Every changer of this kind needs a place for its type marking, readable from above while the tool is parked.

- It goes on a flat, anodised aluminium plate, 42.7 mm wide, in front of two connector holes.
- Measured from the changer's axis, the free strip runs from y = -64 to the round rim at radius 90.
- The plate lies 0.3 mm below the coupling face, where the robot half lands. The label must stay below that face too.
- Wiped with a cloth; dust and occasional splashes.
- 200 a year, marked singly.

Only 0.3 mm separates the plate from the robot half, which rules out a riveted or engraved metal tag of any useful thickness. Self-adhesive polyester film is 0.1 mm thick and leaves 0.2 mm free. It also stands water and wiping, which paper would not.

The size is 16 × 12 mm. Centred at y = -80.5, its front corners lie 87 mm from the axis, inside the 90 mm rim, and its rear edge stays more than 10 mm from the connector holes. The corners are rounded with 2 mm, so that a cloth doesn't catch and lift them.

The film is white, for dark print, and is cut to shape by laser, which needs no die for 200 pieces.

CAD program (FreeCAD, mm):

```python
"""Label."""

import FreeCAD as App
import Part
from FreeCAD import Vector

LABEL_W = 16
LABEL_L = 12
LABEL_T = 0.1
LABEL_R = 2

label = Part.makeBox(LABEL_W, LABEL_L, LABEL_T, Vector(-LABEL_W / 2, -LABEL_L / 2, 0))
corners = [
    e
    for e in label.Edges
    if abs(e.Vertexes[0].X - e.Vertexes[1].X) < 1e-6
    and abs(e.Vertexes[0].Y - e.Vertexes[1].Y) < 1e-6
]
label = label.makeFillet(LABEL_R, corners)

result = label
Part.show(result)
```
